- Carries rotor and propeller in an oil-filled underwater thruster; 60 a year.
- Datum: the propeller's seat, 0; plus is towards the propeller's nut, mm.
- Tail bearing, 10 x 22 x 6: -129 to -123.
- Rotor, bore 14, bonded: -115 to -65.
- Thrust bearing, 12 x 28 x 12: -53 to -41, held by a 12 x 1 circlip on its propeller side.
- Face seal for a 12 shaft, standing on that circlip, to -25; lip seal for 12 from -9 to -2.
- Propeller sleeve, bore 9, 25 long, from 0; a 4 mm cross pin at +4 drives it. Washer of 2 and M8 lock nut beyond, tightened to 3 N m above its running torque.
- Thrust bearing and seals must come off the propeller's end with the rotor still bonded.
- Load: 265 N thrust, 2.8 N m, 5 N m peak, 2,400 rpm.
- Oil inside, sea outside.

The order of dismantling gives the shape. One 16 mm collar stands between rotor and thrust bearing, and the seats get smaller away from it on both sides. Bearing, circlip and seals leave over the propeller's end; the tail bearing leaves the other way.

The outer end is in the sea, so it is 316, turned from bar. Bearing seats (10.01 and 12.01), the seals' land (11.97) and the sleeve's seat (8.97) are ground.

Ahead thrust presses the sleeve on the step at 0 and passes through the circlip into the bearing. Reverse thrust passes through the collar.

The cross hole weakens the 9 mm seat most. About 88 mm³ of torsional section remains there, so 5 N m gives 57 MPa. The thread's undercut, 6.3 mm, carries no driving torque, only the nut's pull of roughly 1.9 kN and at most 265 N of reverse thrust: 69 MPa. The pin takes the torque, so the nut needn't be tighter. The 3 N m come on top of the lock nut's running torque, which can be as much again: read that off as the nut runs down, before it touches the washer, and add it. Otherwise little of the 1.9 kN may reach the sleeve. Change a nut that runs at more than 3 N m, for tightening twists the undercut with the running torque and about half of the 3 N m. At that limit 4.5 N m on 49 mm³ give 92 MPa of shear, which with the pull's 61 MPa is equivalent to 170 MPa; annealed 316 yields at about 205.

CAD program (CadQuery, mm):

```python
"""Thruster shaft; z runs towards the propeller's nut, and the propeller's seat, the brief's 0, lies at z = 196."""

import cadquery as cq

THRUST_Z = 143
PROP_Z = 196
PROP_PIN_Z = 200
PROP_THREAD_Z = 222
PROP_PIN_D = 4
PROP_BORE = 9
TAIL_SEAT, THRUST_SEAT, THRUSTER_LAND, PROP_SEAT = 10.01, 12.01, 11.97, PROP_BORE - 0.03  # ground: two bearing seats, m5, the seal's land and the propeller's seat

# (diameter, z), with the chamfers drawn in
THRUSTER_SHAFT = [
    (0, 66),
    (TAIL_SEAT - 2 * 0.5, 66), (TAIL_SEAT, 66 + 0.5),
    (TAIL_SEAT, 73),
    (13.95 - 2 * 0.4, 73), (13.95, 73 + 0.4),
    (13.95, 131), (16, 131),
    (16, THRUST_Z), (THRUST_SEAT, THRUST_Z),
    (THRUST_SEAT, 155), (11.5, 155),
    (11.5, 156.1), (THRUSTER_LAND, 156.1),
    (THRUSTER_LAND, PROP_Z - 0.4), (THRUSTER_LAND - 2 * 0.4, PROP_Z),
    (PROP_SEAT, PROP_Z),
    (PROP_SEAT, PROP_THREAD_Z - 3 - 0.2), (PROP_SEAT - 2 * 0.2, PROP_THREAD_Z - 3),
    (6.3, PROP_THREAD_Z - 3), (6.3, PROP_THREAD_Z),
    (8, PROP_THREAD_Z),
    (8, 235 - 0.9), (8 - 2 * 0.9, 235),
    (0, 235),
]

shaft = (
    cq.Workplane("XZ")
    .polyline([(d / 2, z) for d, z in THRUSTER_SHAFT])
    .close()
    .revolve(360, (0, 0, 0), (0, 1, 0))
)

# the propeller's pin hole, reamed right through the seat
pin_hole = (
    cq.Workplane("YZ", origin=(0, 0, PROP_PIN_Z))
    .circle((PROP_PIN_D - 0.02) / 2)
    .extrude(PROP_SEAT, both=True)
)

result = shaft.cut(pin_hole)
```
